Metal centre of a 200 mm wheel for a sewer crawler; a rubber tyre is vulcanised onto it. Measured outward from the wheel's inner face:
- Tyre: inside diameter 126, from 0 to 39.
- Axle: 15 mm seat with a 5 × 5 × 25 key that stands 2 mm out of it.
- Inner stop: a washer 28 across, whose face lies at 2.
- Outer clamp: an M6 screw with a washer 18 across, whose face lies at 33. Screw and washer must stay inside the wheel's 40 mm width.
- 10 N m of drive, 15 N m at its peak, and 620 N from a drop.
- Mass below 0.8 kg, since one person lifts the machine.
- Wet, gritty, handled with bare hands when wheels are changed.
- 240 a year.

A solid aluminium disc of this size would weigh 1.3 kg, so most of the shaping is about taking metal away. I turn it from a slice of 6061 bar and dish both sides between hub and rim, 11 deep inside and 12 outside. That removes about 0.6 kg and leaves roughly 0.7.

What stays is a 17 mm web, a 5 mm rim under the tyre, and a hub from 2 to 33 that is clamped between the two washers. The outer face lies 7 below the rim, which shelters the screw's head. The inner boss is 30 across, so it covers the 28 mm washer; the outer one is 26.

The keyway is broached through. At the peak of 15 N m the key pushes with 2,000 N on 20 × 2 mm, or 50 MPa, which is easy for this alloy. The dishes' corners have a 4 mm radius, and the edges of rim and hub are broken for bare hands.

CAD program (CadQuery, mm):

```python
"""Wheel disc."""

import cadquery as cq

LEAD_IN, EDGE_BREAK = 0.5, 0.5
WHEEL_W = 40
RIM_D, DISH_D, DISH_R = 126, 116, 4
WEB = (11, 28)
HUB_Z, HUB_D = (2, 33), (30, 26)  # inner and outer boss
WHEEL_SEAT = 15
WHEEL_KEY = (5, 25, 3)


def half_section(*corners):
    """Half a turned section from (diameter, z) corners; a third number chamfers that corner."""
    points, plain = [], [cq.Vector(c[0] / 2, c[1]) for c in corners]
    for k, (corner, here) in enumerate(zip(corners, plain)):
        ends = (plain[k - 1], plain[(k + 1) % len(plain)])
        points += [here + (end - here).normalized() * corner[2] for end in ends] if len(corner) > 2 else [here]
    return cq.Workplane("XZ").polyline(points).close()


def keyway(key, seat, length):
    """The DIN 6885 keyway of a hub, along +x."""
    reach = seat / 2 - key[2] + key[0] + 0.3
    return cq.Workplane("XY").box(reach, key[0], length, centered=(False, True, False))


disc = (
    half_section((WHEEL_SEAT, HUB_Z[0], LEAD_IN), (HUB_D[0], HUB_Z[0], EDGE_BREAK), (HUB_D[0], WEB[0]), (DISH_D, WEB[0]), (DISH_D, 0, EDGE_BREAK), (RIM_D, 0),
                 (RIM_D, WHEEL_W, LEAD_IN), (DISH_D, WHEEL_W, EDGE_BREAK), (DISH_D, WEB[1]), (HUB_D[1], WEB[1]), (HUB_D[1], HUB_Z[1], EDGE_BREAK),
                 (WHEEL_SEAT, HUB_Z[1]))
    .revolve(360, (0, 0), (0, 1))
    .edges("%CIRCLE")
    .filter(lambda e: round(e.Center().z) in WEB)
    .fillet(DISH_R)
    .cut(keyway(WHEEL_KEY, WHEEL_SEAT, WHEEL_W))
)

result = disc
```
